Two steel links hang from a pivoting plate in a circuit breaker, one on each side of it. Please design the joint piece between them.

The plate is 2.5 mm thick with a 5.16 mm hole. The links are 1.5 mm thick with 3.6 mm holes. The links must move as one and swing freely about the plate through 35°, without pinching it. The joint is never taken apart.

Springs load the joint with up to 240 N and the contacts with about 75 N. Count them as acting together: 315 N, shared by the two links. As the mechanism snaps over, the springs sweep past the joint on both sides, 4.85 mm from the plate's mid-plane, so nothing may stand out that far.

It works in a dry case outdoors, −25 to 40 °C. One per breaker, 60,000 a year.

The links have to be clamped while the plate stays free, so this is a stepped rivet. Its 5 mm shoulder is 2.8 mm long, 0.3 mm more than the plate's thickness. The links close against the shoulder's ends, and the plate keeps its play as long as the shoulder isn't crushed. All the setting force passes through it. To press a 5.5 mm head (23.8 mm²) flat in one stroke takes more than the 5 mm shoulder (19.6 mm²) of the same steel can bear, and it could swell until it binds in the plate's hole. So the heads are formed by orbital riveting, which presses on only a small part of the head at a time.

The 3.5 mm tails pass through the links and are set over them on both sides. Each finished head is 5.5 mm across and 1.4 mm high. It ends 1.4 + 1.5 + 1.4 = 4.3 mm from the mid-plane, 0.55 mm inside the springs' path. A domed head 0.6 × 3.5 = 2.1 mm high would reach 5.0 mm and touch them.

Each tail carries half the load: 157 / 9.6 mm² = 16 MPa in shear. The plate bears on the shoulder with 315 / (5 × 2.5) = 25 MPa. Soft cold-heading steel is strong enough for that and sets without cracking. The shoulder is upset in the middle of a wire, which wastes no metal.

The model, in CadQuery:

```python
"""Link rivet."""

import cadquery as cq

T = 1.5  # thickness of each link
SHOULDER_D = 5
TAIL_D = 3.5
SET_HEAD = (5.5, 1.4)
CRADLE_T = 2.5
FORK = CRADLE_T + 0.3  # between the two upper links

head = (
    cq.Workplane("XY")
    .workplane(offset=FORK / 2 + T)
    .circle(SET_HEAD[0] / 2)
    .extrude(SET_HEAD[1])
)

rivet = (
    cq.Workplane("XY")
    .circle(SHOULDER_D / 2)
    .extrude(FORK / 2, both=True)
    .union(cq.Workplane("XY").circle(TAIL_D / 2).extrude(FORK / 2 + T, both=True))
    .union(head)
    .union(head.mirror("XY"))
)

result = rivet
```
